In a robot's elbow, this shaft turns the forearm by ±180° and lets two 6 mm motor leads through. Stations run forward from the elbow axis.

- 65.4: gear cup, boss 27.2 mm, bore 11 mm, six M5 screws on a 19 mm circle.
- 69 to 76: ball bearing, 30 mm bore. 77 to 84: lip seal on 32 mm.
- 204.15 to 217.15: crossed-roller bearing, 50 mm bore. A loose sleeve of 50 mm bore fills the space from there to 232.
- 232: the forearm's face, with a recess 50 mm across and 4 mm deep, a 24 mm lead way, six M6 screws on a 38 mm circle, and a radial slot for a 4 mm dowel at 19 mm radius, midway between two screws. The screws must clamp sleeve and bearing.
- The leads coil round the shaft between 90 and 150, down to a coil radius of 25 mm, then go into the forearm without chafing. A bought rubber bush, flanged, for an oblong hole of 20 x 40 mm in an 8 mm wall, guards them where they enter the shaft.
- 43 N·m of torque, 200 N·m of bending at the large bearing.
- 1,000 a year.

The leads start outside the shaft and must end inside it. A 24 mm bore therefore runs 84 mm in from the front, and a 20 x 40 mm window opens into it behind the large bearing. The rubber bush lines the window, whose milled edges would otherwise chafe the leads. The rear stays solid for the cup's screws, which also keeps the gear's grease away from the wiring.

The window is the weak spot. Treated as a slit tube with 8 mm walls, it sees about 26 MPa at 43 N·m. If the small rear bearing had to resist all the bending, that would add about 65 MPa. Turned C45 takes both, and its bearing seat and seal track can be ground.

The neck is 40 mm across, so the tightest coil still clears it by 2 mm. A 56 mm collar stops the large bearing.

The front ends at 235.85, which is 0.15 mm short of the recess's floor, so the M6 screws press on sleeve and bearing. The 50 mm end centres the forearm, and the dowel only sets its angle.

The model, in OpenSCAD:

```openscad
// Roll shaft. The forearm's leads wind round its neck, and enter its bore by the window.

$fn = 96;
eps = 0.01;

LEAD_IN = 0.5;
NIP = 0.15;  // a clamped bearing stands so far proud, so that its screws press on it
PITCH = [[3, 0.5], [4, 0.7], [5, 0.8], [6, 1], [8, 1.25], [10, 1.5], [12, 1.75], [16, 2]];
MIDDLE = [[0, 0]];
PIN_D = 4;
PIN_SEATED = 6;

// Spots evenly spaced on a circle.
function spaced(d, count, start = 0) =
    [for (k = [0:count - 1]) d / 2 * [cos(start + 360 * k / count), sin(start + 360 * k / count)]];

DOWEL_PRESS = 0.03;
ELBOW_REAR = 32;
ELBOW_FRONT = 219;
ROLL_GEAR_W = 6.5;
ROLL_GEAR_LENGTH = 32.5;
ROLL_GEAR_BOSS = 27.2;
ROLL_GEAR_BORE = 11;
ROLL_GEAR_BOSS_PCD = 19;
ROLL_GEAR_BOLT = 5;
ROLL_GEAR_HUB_H = 4.6;
ROLL_GEAR_Y = ELBOW_REAR + 12;
ROLL_CUP_SCREWS = spaced(ROLL_GEAR_BOSS_PCD, 6);
ROLL_SHAFT_Y = ROLL_GEAR_Y + ROLL_GEAR_LENGTH - ROLL_GEAR_W - ROLL_GEAR_HUB_H;
TAIL_BEARING = [30, 42, 7];
TAIL_SEAL = [32, 42, 7];
TAIL_BEARING_Y = 69;
ROLL_BEARING_D = 50;
ROLL_BEARING_B = 13;
ROLL_RING_Y = ELBOW_FRONT + NIP;
ROLL_RING_PILOT = 2;
ROLL_BEARING_Y = ROLL_RING_Y - ROLL_RING_PILOT - ROLL_BEARING_B;
NECK_Y = 232;
NECK_PILOT = 4;
NECK_WAY = 24;
NECK_SCREWS = spaced(38, 6);
NECK_DOWEL = [[0, 19]];
ROLL_WINDOW_Y = 176;
ROLL_WINDOW_SIZE = [20, 40];
ROLL_NECK_D = 40;

// The chamfer at the end of step k that meets step i.
function lead_in(lengths, k, i, length, edge) =
    let (drop = i >= 0 && i < len(lengths) ? (lengths[k][0] - lengths[i][0]) / 2 : 2 * edge)
    max(0, min(edge, drop / 2, length / 3));

// The line of a shaft from start through [diameter, end] steps, with its outer corners chamfered.
function steps(start, lengths, edge = LEAD_IN) = [
    for (k = [0:len(lengths) - 1])
        let (
            r = lengths[k][0] / 2,
            end = lengths[k][1],
            low = k > 0 ? lengths[k - 1][1] : start,
            a = lead_in(lengths, k, k - 1, end - low, edge),
            b = lead_in(lengths, k, k + 1, end - low, edge)
        )
        each concat(
            a > 0 ? [[r - a, low], [r, low + a]] : [[r, low]],
            b > 0 ? [[r, end - b], [r - b, end]] : [[r, end]]
        )
];

// A turned body between an outer line and the axis.
module spindle(outside) {
    rotate_extrude()
        polygon(concat(outside, [[0, outside[len(outside) - 1][1]], [0, outside[0][1]]]));
}

module place(spots) {
    for (spot = spots)
        translate(spot) children();
}

// A flat-bottomed hole.
module bore(d, depth, spots = MIDDLE) {
    place(spots)
        translate([0, 0, -depth]) cylinder(d = d, h = depth + eps);
}

module drill(spots, d, depth) {
    place(spots)
        rotate_extrude()
            polygon([[0, eps], [d / 2, eps], [d / 2, -depth], [0, -depth - 0.3 * d]]);
}

// A blind thread, drilled three pitches deeper.
module tap(spots, m, depth) {
    pitch = lookup(m, PITCH);
    core = (m - pitch) / 2;
    deep = depth + 3 * pitch;
    place(spots)
        rotate_extrude()
            polygon([[0, eps], [m / 2, eps], [m / 2, -depth], [core, -depth], [core, -deep], [0, -deep - 0.6 * core]]);
}

// Reamed, and drilled a little deeper.
module dowel_hole(spots, d) {
    bore(d, PIN_SEATED, spots);
    drill(spots, PIN_D - 0.3, PIN_SEATED + 1);
}

// A stadium about the origin, long in x.
module slot(size) {
    hull()
        for (side = [-1, 1])
            translate([side * (size[1] - size[0]) / 2, 0]) circle(d = size[0]);
}

TAIL_SEAT = TAIL_BEARING[0] + 0.02;
ROLL_SHAFT_FRONT = NECK_Y + NECK_PILOT - NIP;
ROLL_SHAFT = steps(ROLL_SHAFT_Y - 2.5, [
    [ROLL_GEAR_BORE - 0.02, ROLL_SHAFT_Y],
    [ROLL_GEAR_BOSS, ROLL_SHAFT_Y + 2],
    [TAIL_SEAT, TAIL_BEARING_Y + TAIL_BEARING[2]],
    [TAIL_SEAL[0], 132],
    [ROLL_NECK_D, ROLL_BEARING_Y - 6],
    [56, ROLL_BEARING_Y],
    [ROLL_BEARING_D, ROLL_SHAFT_FRONT]
]);
ROLL_SHAFT_DEEP = 84;
ROLL_WINDOW_DEEP = 14;
SHAFT_DOWEL = [for (p = NECK_DOWEL) [p[0], -p[1]]];

difference() {
    spindle(ROLL_SHAFT);

    translate([0, 0, ROLL_SHAFT_FRONT]) {
        drill(MIDDLE, NECK_WAY, ROLL_SHAFT_DEEP);
        tap(NECK_SCREWS, 6, 16);
        dowel_hole(SHAFT_DOWEL, PIN_D - DOWEL_PRESS);
    }

    translate([0, 0, ROLL_SHAFT_Y])
        rotate([180, 0, 0])
            tap(ROLL_CUP_SCREWS, ROLL_GEAR_BOLT, 10);

    translate([ROLL_WINDOW_DEEP - ROLL_NECK_D / 2, 0, ROLL_WINDOW_Y])
        rotate([0, -90, 0])
            linear_extrude(ROLL_WINDOW_DEEP + eps)
                slot(ROLL_WINDOW_SIZE);
}
```
